Design the bracket between a robot's last drive and its hand. Datum: the point where the wrist axes cross, x along the drive's axis, z toward the hand. The drive's output face is at x 17.5: 35 mm across, six M3 on 27 mm and a 10 mm centring bore. Its housing ends at x 23.5, 63 mm across, with a 59.4 mm bore in which a flat cable, 4.4 x 1.1 mm, is coiled; in the coil, where it flexes, it may not bend under 18 mm radius. The cable goes on to the hand without standing out, and its plug needs a 14 x 7.5 mm way. The hand's face lies at z 59, with four M3 at 18 mm along x and 34 across, and a 10 mm spigot. The bracket turns 90 degrees each way from there, past the two cheeks that carry the wrist. Their outer faces lie at y 43 and -49; their ends are rounded to 20 mm radius about the y axis, and widen to 25.5 mm each side of it 33 mm further back. Payload and hand, 3.4 kg, bend it by 2.3 N m at the datum. It adds to every joint's load. Number a year: 150.

The bracket is an angle: an upright 40 mm wide and 7 thick outside the drive, and a round flange 62 mm across and 6 thick for the hand. It is ABS, printed solid and lying on its side, so that bending pulls along the layers. Just above the boss 2.3 - 33 x 0.018 = 1.7 N m is left, so the upright sees 1,700 / (40 x 7² / 6) = 5 MPa.

A 36 mm boss reaches in to the output and is also the coil's core, at the cable's 18 mm limit. Its 9.8 mm spigot centres it. Six M3 heads are sunk, with 7 mm of plastic under them.

A 61 mm disc closes the coil's chamber, 0.5 mm off the housing. Below the boss a 14 x 7.5 mm hole passes the plug. From there a groove 4.3 mm wide and 1.4 deep runs to the hand and grips the cable's 4.4 mm. Between coil and groove the cable is folded, and lies still.

With the wrist straight, the upright turns past the cheeks with little room: 20 mm back they are 20 + 5.5 x 20 / 33 = 23.3 mm wide each side, and its inner face is at x 24, so 0.7 mm is left. Once the wrist is bent 2 degrees toward the upright, it strikes a cheek before it has turned the full 90 degrees. The arm's control must therefore limit these two joints together, not each by itself.

The model, in build123d:

```python
"""Hand adapter."""

import math
from build123d import *

FLANGE_Z = 59
SEAM = 0.2
M3_CLEAR, M3_HEAD, M3_SINK = 3.4, 6.2, 6.8
FAR = 120  # a cut that runs right out of a piece
WAY_W, WAY_L = 7.5, 14  # passes a board's plug
SMALL_L = 46
OUTPUT_H = 1.5
SPIGOT_D, SPIGOT_H = 10, 1.5
OUTPUT_PCD = 27
CRANK_SEAT = 7
CUP_BACK = -30
ARM_IN, ARM_T, ARM_W, FLANGE_D, FLANGE_T = 24, 7, 40, 62, 6
FLANGE_HOLES = (34, 18)
ADAPTER_BOSS_D = 36
ADAPTER_DISC_T = 2.5
BAND_GROOVE = (4.3, 1.4)
CUT, KEEP = Mode.SUBTRACT, Mode.INTERSECT


def polar(r, angle):
    return r * math.cos(math.radians(angle)), r * math.sin(math.radians(angle))


def circle_of(pcd, count, first=0):
    return [polar(pcd / 2, first + 360 * k / count) for k in range(count)]


def corners(w, h):
    return [(i * w / 2, j * h / 2) for i in (-1, 1) for j in (-1, 1)]


def start_plane(axis, a, b):
    return {"x": Plane.YZ.offset(min(a, b)), "y": Plane.XZ.offset(-max(a, b)), "z": Plane.XY.offset(min(a, b))}[axis]


def pull(sketch, axis, a, b, mode):
    extrude(sketch, amount=abs(b - a), dir=start_plane(axis, a, b).z_dir, mode=mode)


def boss(axis, d, a, b, at=((0, 0),), mode=Mode.ADD):
    """Cylinders along the axis from a to b."""
    with BuildSketch(start_plane(axis, a, b)) as s:
        with Locations(*at):
            Circle(d / 2)
    pull(s.sketch, axis, a, b, mode)


def bore(axis, d, a, b, at=((0, 0),)):
    boss(axis, d, a, b, at, CUT)


def prism(axis, points, a, b, r=0, mode=Mode.ADD):
    with BuildSketch(start_plane(axis, a, b)) as s:
        Polygon(*points, align=None)
        if r:
            fillet(s.vertices(), r)
    pull(s.sketch, axis, a, b, mode)


def bar(axis, p, q, d, a, b, mode=Mode.ADD):
    """A round-ended bar from p to q."""
    with BuildSketch(start_plane(axis, a, b)) as s:
        SlotCenterPoint(((p[0] + q[0]) / 2, (p[1] + q[1]) / 2), q, d)
    pull(s.sketch, axis, a, b, mode)


def turned(profile, at=Location(), mode=Mode.ADD):
    """A profile of (radius, z) revolved about the z of "at"."""
    with BuildSketch(Plane(at * Rot(90, 0, 0))) as s:
        Polygon(*profile, align=None)
    revolve(s.sketch, Axis(at.position, Plane(at).z_dir), mode=mode)


def both(half):
    return -half, half


def mirrored(right):
    return [*right, *[(-x, z) for x, z in reversed(right)]]


SIX = circle_of(OUTPUT_PCD, 6)

face, out, under = CUP_BACK + SMALL_L + OUTPUT_H, ARM_IN + ARM_T, FLANGE_Z - FLANGE_T
with BuildPart() as p:
    boss("z", FLANGE_D, under, FLANGE_Z)
    chamfer(p.faces().sort_by(Axis.Z)[0].edges(), 1.5)
    bar("x", (0, 0), (0, under - ARM_W / 2 + 1), ARM_W, ARM_IN, out)
    with BuildSketch(Plane.XY.offset(FLANGE_Z - 1)):
        Circle(FLANGE_D / 2 - 0.5)
        with Locations((ARM_IN + FAR / 2 - 4, 0)):
            Rectangle(FAR, ARM_W - 2, mode=KEEP)
    extrude(amount=-19)
    prism("y", [(0, 0), (ARM_IN, 0), (ARM_IN, under - 4), (ARM_IN - 4, under), (0, under)], *both(FAR), mode=CUT)
    boss("x", FLANGE_D - 1, ARM_IN, ARM_IN + ADAPTER_DISC_T)
    boss("x", ADAPTER_BOSS_D, face, ARM_IN)
    boss("x", SPIGOT_D - SEAM, face - SPIGOT_H, face)
    bore("x", M3_CLEAR, face, out, SIX)
    bore("x", M3_HEAD, face + CRANK_SEAT, out, SIX)
    for x, y in corners(*FLANGE_HOLES):
        turned([(0, under), (M3_SINK / 2, under), (M3_CLEAR / 2, under + (M3_SINK - M3_CLEAR) / 2), (M3_CLEAR / 2, FLANGE_Z), (0, FLANGE_Z)], Pos(y, x), CUT)
    low, (groove_w, groove_depth) = -ADAPTER_BOSS_D / 2, BAND_GROOVE  # the harness passes the disc, and is pressed into a groove that keeps it clear of the wrist
    prism("x", mirrored([(WAY_L / 2, low - WAY_W), (WAY_L / 2, low)]), ARM_IN, out, 1.5, CUT)
    prism("y", [(ARM_IN, low - 1), (ARM_IN, low), (out - groove_depth, low + 7), (out - groove_depth, FLANGE_Z), (FAR, FLANGE_Z), (FAR, low - 1)], *both(groove_w / 2), mode=CUT)
    bore("z", SPIGOT_D + SEAM, under, FLANGE_Z)

result = p.part
```
